A brazed aluminium condenser core needs a side plate at its top and another at its bottom. They protect the last row of fins and carry the core, 0.4 kg, on a steel wall; at 5 g that is 20 N for the pair. One part should serve both ends, given half a turn about the front-to-back axis.

From the core's centre, in mm, x across, y back, z up, for the top position:

- Fin crests to be brazed: z = 78.35, 121 long, 14.6 wide.
- Headers: upright 20 tubes at x = ±73, also to be brazed.
- Wall: face at y = 36, M4 screws at x = ±40, z = 89.
- A hot 5 mm copper pipe passes the bottom plate upright, at x = -73, y = 19, and needs steadying in a rubber grommet that fits a 9 hole in 2 mm sheet.

Outdoors, -40 to +55 °C. That makes 6,000 a year.

The plate has to braze to fins and headers in one furnace pass, so I make it from clad 3003 brazing sheet, which brings its own filler. It is 2 thick, as the grommet needs, laser cut and bent.

The strip is 19 wide and lies on the fin crests. Its ends are cut to 20.1 arcs that fit the headers with 0.1 of play and locate them while brazing.

Two arms, each 24 wide, run back to the wall and turn up, with 4.5 holes for the screws. With two rails there are four arms, so each carries 5 N on a lever of 36. The stress is 5 x 36 / (24 x 2² / 6) = 11 MPa, against about 40 MPa yield after the furnace.

At one end a pad reaches behind the header and holds the 9 mm eye. After half a turn it serves the other header; on the second rail the eye stays empty.

The part in OpenSCAD (millimetres):

```openscad
// Rail. The core's side plate, brazed to both headers, with two arms to the partition and an eye that steadies the inlet pipe.

$fn = 96;

CLEAR = 4.5;
UPPER_Y = 50;
SIDES = [-1, 1];
COND_Y = 14;
HEADER_SPAN = 146;
HEADER_D = 20;
TUBES = 16;
TUBE_PITCH = 9.3;
TUBE_T = 1.4;
TUBE_Z = [for (k = [0 : TUBES - 1]) (k - (TUBES - 1) / 2) * TUBE_PITCH];
FIN_H = TUBE_PITCH - TUBE_T;
RAIL_Z = TUBE_Z[TUBES - 1] + TUBE_T / 2 + FIN_H;
RAIL_T = 2;
EAR_X = 40;
EAR_Z = 89;
PORT_Y = 19;
PLAY = 0.1;  // in every brazed socket
SMALL = [5, 0.4, 10];

ear = UPPER_Y - COND_Y - RAIL_T / 2;

function arc(c, r, from, to, steps = $fn / 4) =
    [for (i = [0 : steps]) let (a = from + (to - from) * i / steps) c + r * [cos(a), sin(a)]];

module plate() {
    difference() {
        union() {
            square([HEADER_SPAN - 12, HEADER_D - 1], center = true);
            translate([HEADER_SPAN / 2 - 4, 17])
                offset(r = 2) square([24 - 2 * 2, 20 - 2 * 2], center = true);
        }
        translate([HEADER_SPAN / 2, PORT_Y]) circle(d = SMALL[0] + 4);
        for (s = SIDES)
            translate([s * HEADER_SPAN / 2, 0]) circle(d = HEADER_D + PLAY);
    }
}

// Sheet bent up from the plate, with its underside at z = 0 and its width along x.
module folded(reach, height, t, width, r) {
    bend = [reach - t - r, t + r];
    rotate([90, 0, 90])
        linear_extrude(width, center = true)
            polygon(concat(
                [[0, 0]],
                arc(bend, r + t, -90, 0),
                [[reach, height], [reach - t, height]],
                arc(bend, r, 0, -90),
                [[0, t]]
            ));
}

module pierce(d, depth = 8) {
    rotate([90, 0, 0]) cylinder(d = d, h = depth, center = true);
}

difference() {
    translate([0, 0, RAIL_Z]) {
        linear_extrude(RAIL_T) plate();
        for (s = SIDES)
            translate([s * EAR_X, 0, 0])
                folded(ear + RAIL_T / 2, EAR_Z + 7 - RAIL_Z, RAIL_T, 24, RAIL_T);
    }
    for (s = SIDES)
        translate([s * EAR_X, ear, EAR_Z]) pierce(CLEAR);
}
```
